- Job: the hand-turned ring that clamps a still PTFE core on a canister neck, and lifts it off again.
- Datum: underside of the core's flange, which rests on the rim.
- Core, going up: flange 54.8 across to 5.5; journal 47.75 ±0.05 to 9.4; bead 48.95 ±0.05 above that; then 48 across up to 21, where the ports must stay accessible.
- The core enters from below, chilled to −78 °C, when the bead measures about 48.3. Afterwards the ring must spin freely, also at 40 °C.
- Neck: S60/61 buttress thread, pitch 6, outside 59.2 to 60.5, root 54 at most. The canister's shoulder is 20 below the rim.
- Load: 3 N m by hand, about 360 N of clamp that stands for weeks.
- Room: 85 across.
- Solvent splashes, 5 to 40 °C.
- Quantity: 8,000 a year.

A standing clamp and solvent splashes call for a stiff plastic that creeps little, so I mould it in PPS with 40% glass.

The bore is 61 mm, the root of the neck thread, and 22.5 mm long: 3.6 turns after the lead-in, 2.7 of them below the canister's rim when clamped. Above it a lip 3.5 mm thick fits the core's 3.9 mm groove with 0.4 play. Its 48.25 opening runs 0.5 loose on the journal and catches the bead by 0.35 a side. A chamfer below guides the chilled bead in. The lip's root has a 1.2 mm radius; at 360 N it sees only about 6 MPa.

Six ribs on a skirt that flares from 71 to 75 mm give the grip. Their pockets open upward with 1.5 degrees of draft, so the mould needs no slides there. Slots from below leave 2 mm beside the thread root, where solid ribs would be 5 to 7 mm thick and sink. The blades that form the slots hold the collar while the thread core unscrews. The thread runs right up to the lip to let that core out: if it ended at 16 mm, below the flange, the thread core would need a plain tip about 61 mm wide, which would have to pass the thread's crests, 2.6 mm a side too tight. The crests stand at 55.8 all along. At 55.2 they would clear the core's flange by only 0.2 a side and rub on it, as the core can sit 0.25 off centre, or 0.35 with the opening 0.15 over and the journal 0.05 under. At 55.8 they clear it by 0.5 a side and still overlap the smallest neck's thread by 1.7.

CAD program (build123d, mm):

```python
"""Collar; z runs up from its lower edge, 17 mm below the brief's datum when clamped."""

from math import radians, tan
from build123d import *

NECK_D = 61  # root of the buttress thread, pitch 6; its crests are at 55.8, clear of the core's flange
COLLAR_H, BASE_D, RIB_D = 26, 75, 71
SLEEVE_D, SLEEVE_H, SLEEVE_EDGE, SLEEVE_DRAFT = 65.5, 25, 0.6, 1
LAND_D = 50.5
OPENING_D = 48.25
NECK_LEAD_IN = 1  # from here the thread runs up to the lip, so that the mould's thread core can unscrew
LIP_Z, LIP_ROOT, LIP_LEAD_IN = 22.5, 1.2, 0.5
RIBS, RIB_SPAN, NARROW_SPAN = 6, 14, 33  # spans in degrees
RIB_PITCH = 360 / RIBS
DEEP_Z, SHALLOW_Z, FLOOR_SLOPE, POCKET_DRAFT, POCKET_CORNER = 5.8, 18.5, 40, 1.5, 1.5
RIB_SHOULDER, RIB_EDGE = 3.5, 0.4
CORING_WALL, CORING_DRAFT = 2, 0.75
CORINGS = [(30, 7, 19), (60, 40, 13), (93, 13, 19), (147, 13, 19)]  # angle, span and depth
COLLAR_TOP = Plane((0, 0, COLLAR_H), x_dir=(1, 0, 0), z_dir=(0, 0, -1))
BEAD_RAMP = 1.2
UP = (Align.CENTER, Align.CENTER, Align.MIN)


def rise(run, angle):
    return run * tan(radians(angle))


def wedge(span, plane=COLLAR_TOP):
    """A sector about +X whose flanks close in by the draft, away from the plane."""
    half = rise(BASE_D, span / 2)
    with BuildPart() as sector:
        with BuildSketch(plane):
            Polygon((0, 0), (BASE_D, -half), (BASE_D, half), align=None)
        extrude(amount=COLLAR_H, taper=POCKET_DRAFT)
    return sector.part


def grip_pocket(span, floor_z):
    """The room between two ribs, with a floor that falls outward."""
    inner, outer = NECK_D / 2, BASE_D / 2 + 1
    with BuildPart() as pocket:
        with BuildSketch(Plane.YZ):
            Polygon(*[(r, floor_z - rise(r - SLEEVE_D / 2, FLOOR_SLOPE)) for r in (inner, outer)],
                    (outer, COLLAR_H), (inner, COLLAR_H), align=None)
        revolve(axis=Axis.Z)
        add(wedge(span), mode=Mode.INTERSECT)
        floor = pocket.faces().filter_by(GeomType.CONE)[0]
        fillet(floor.edges().filter_by(GeomType.CIRCLE, reverse=True), POCKET_CORNER)
    return pocket.part


def coring(span, depth):
    """A curved slot from below that keeps the walls even."""
    inner, outer = NECK_D / 2 + CORING_WALL, BASE_D / 2 - CORING_WALL
    lean = (BASE_D - RIB_D) / 2 * depth / COLLAR_H
    with BuildPart() as slot:
        with BuildSketch(Plane.YZ):
            Polygon((inner, 0), (outer, 0), (outer - lean, depth), (inner + rise(depth, CORING_DRAFT), depth), align=None)
        revolve(axis=Axis.Z)
        add(wedge(span, Plane.XY), mode=Mode.INTERSECT)
    return slot.part


wide = RIB_PITCH - RIB_SPAN
pockets = [grip_pocket(wide, DEEP_Z), grip_pocket(wide, SHALLOW_Z), grip_pocket(NARROW_SPAN, DEEP_Z)]
with BuildPart() as scallop:
    add(wedge(wide))
    with Locations((0, 0, LIP_Z)):
        Cylinder(SLEEVE_D / 2 - 1, COLLAR_H, align=UP, mode=Mode.INTERSECT)
with BuildPart() as collar:
    # Flared skirt, with six pockets that leave the grip ribs; the back repeats the front
    Cone(BASE_D / 2, RIB_D / 2, COLLAR_H, align=UP)
    for k, pocket in enumerate(pockets):
        with PolarLocations(0, 2, k * RIB_PITCH):
            add(pocket, mode=Mode.SUBTRACT)
    flanks = collar.edges().filter_by(GeomType.LINE).group_by(Axis.Z)[-1]
    narrow = Vector(1, 0).rotate(Axis.Z, 2 * RIB_PITCH)
    fillet(flanks.sort_by(lambda e: abs(e.center().dot(narrow)))[-4:], RIB_SHOULDER)
    skirt = collar.faces().filter_by(GeomType.CONE).sort_by(SortBy.AREA)[-1]
    fillet(skirt.edges().filter_by(lambda e: e.bounding_box().min.Z > 1), RIB_EDGE)
    # The ribs' flat tops run inward over the shoulder
    with PolarLocations(0, RIBS):
        add(scallop, mode=Mode.SUBTRACT)
    # Sleeve with its sloping shoulder
    with BuildSketch(Plane.XZ) as sleeve:
        Polygon((0, 0), (SLEEVE_D / 2 + rise(SLEEVE_H, SLEEVE_DRAFT), 0), (SLEEVE_D / 2, SLEEVE_H),
                (LAND_D / 2, COLLAR_H), (0, COLLAR_H), align=None)
        fillet(sleeve.vertices().sort_by(Axis.X)[-2], SLEEVE_EDGE)
    revolve(axis=Axis.Z)
    # Neck thread, lip and opening
    with BuildSketch(Plane.XZ) as bore:
        Polygon((0, 0), (NECK_D / 2 + NECK_LEAD_IN, 0), (NECK_D / 2, NECK_LEAD_IN), (NECK_D / 2, LIP_Z),
                (OPENING_D / 2 + LIP_LEAD_IN, LIP_Z), (OPENING_D / 2, LIP_Z + BEAD_RAMP),
                (OPENING_D / 2, COLLAR_H), (0, COLLAR_H), align=None)
        fillet(bore.vertices().sort_by_distance((NECK_D / 2, LIP_Z))[0], LIP_ROOT)
    revolve(axis=Axis.Z, mode=Mode.SUBTRACT)
    for angle, span, depth in CORINGS:
        slot = coring(span, depth)
        with PolarLocations(0, 2, angle):
            add(slot, mode=Mode.SUBTRACT)

result = collar.part
```
